In a robot's forearm, a small servo turns the wrist through a hub in a 20 × 32 × 10 mm bearing. Design the piece between servo and housing. It clamps the outer ring and carries the servo, which must give only torque.

Datum is the turning axis. The ring stands 0.04 mm proud of the housing, which has M3 threads 8 mm to each side, 19 mm ahead. The servo has M2 threads 15 mm to each side, 22 and 35 mm behind; its nose ends 12 mm ahead. The housing is drilled for the nearer pair.

The servo's 22 mm horn stands 3 mm off its face. Between horn and inner ring go a 0.3 mm shim and a 23 mm hub collar, at least 1.2 mm thick.

Side plates stand 41 mm apart.

Loads: 2.5 N m at stall, 50 N along the forearm. Four a year.

Horn, shim and collar need 3 + 0.3 + 1.2 = 4.5 mm between servo and bearing. The next sheet gauge is 4.76 mm, so the part is a flat plate of that thickness in 5052 aluminium, laser-cut and drilled.

A 28 mm hole lets horn and collar turn freely and still covers 2 mm of the outer ring all round. Two M3 screws ahead of the servo's nose, and two long servo screws through the housing behind, pull the plate down on the ring, which stands proud and so is clamped first. A push along the forearm goes from ring to plate, not into the servo's output.

Four 2.4 mm holes take the servo's screws. A pure torque loads them about the middle of their own pattern, which lies √(15² + 6.5²) = 16.3 mm from each. At stall each carries about 2.5 / (4 × 0.0163) = 38 N.

The plate is 39 mm wide, which leaves 1 mm to each side plate, and 62.5 mm long.  A 20 × 15 mm window lies over the servo's motor.

The model, in FreeCAD:

```python
"""Forearm retainer."""

import FreeCAD as App
import Part
from FreeCAD import Vector

plate = 4.76
clear = {2: 2.4, 2.5: 2.9, 3: 3.4, 4: 4.5, 5: 5.5, 6: 6.6}  # ISO 273 clearance holes
spacer_wall = 2
b3804 = dict(bore=20, outside=32, width=10, race=23.8)
mx64 = dict(width=40.2, length=61.1, nose=13, face=41 / 2, horn=24, horn_d=28, boss=10, circle=22,
            screw=2.5, tab_x=17.3, tab_rows=(30, 44), nose_screws=[(-10, -22.5), (10, -22.5)])
mx28 = dict(width=35.6, length=50.6, nose=12, face=35.5 / 2, horn=20.75, horn_d=22, boss=8, circle=16,
            screw=2, tab_x=15, tab_rows=(22, 35), nose_screws=[(-8, -19), (8, -19)])
nose_margin = 4  # of the retainers, ahead of the servo


def tabs(servo):
    """The places of a servo case's tapped holes."""
    return [(x, y) for x in (-servo["tab_x"], servo["tab_x"]) for y in servo["tab_rows"]]


def both_sides(half):
    """A whole outline from its half at positive x."""
    return [*half, *((-x, y) for x, y in reversed(half))]


def rounded(points, radius, t):
    """A prism of height t with its upright edges rounded."""
    corners = [Vector(x, y, 0) for x, y in points]
    prism = Part.Face(Part.makePolygon(corners + corners[:1])).extrude(Vector(0, 0, t))
    upright = [e for e in prism.Edges if e.BoundBox.ZLength > t / 2]
    return prism.makeFillet(radius, upright)


def flat_plate(blank, t, holes, windows=()):
    """A laser-cut plate. holes: pairs of a diameter and its places; windows: centre and size."""
    cutters = [Part.makeCylinder(d / 2, t, Vector(x, y, 0)) for d, places in holes for x, y in places]
    for x, y, width, height in windows:
        w, h = width / 2, height / 2
        corners = [(x - w, y - h), (x + w, y - h), (x + w, y + h), (x - w, y + h)]
        cutters.append(rounded(corners, min(0.45 * width, 0.45 * height, 12), t))
    return blank.cut(cutters)


bearing = b3804
servo = mx28

half, tail, (near, far) = bearing["outside"] / 2 + 3.5, servo["tab_x"] + 4.5, servo["tab_rows"]
x, y = servo["nose_screws"][1]
blank = rounded(both_sides([(x + 2, y - nose_margin), (half, y + 6), (tail, far + 4.5)]), 4, plate)
holes = [(bearing["outside"] - 2 * spacer_wall, [(0, 0)]), (clear[3], servo["nose_screws"]), (clear[servo["screw"]], tabs(servo))]

result = flat_plate(blank, plate, holes, [(0, (near + far) / 2 - 1.5, 2 * servo["tab_x"] - 10, far - near + 2)])
Part.show(result)
```
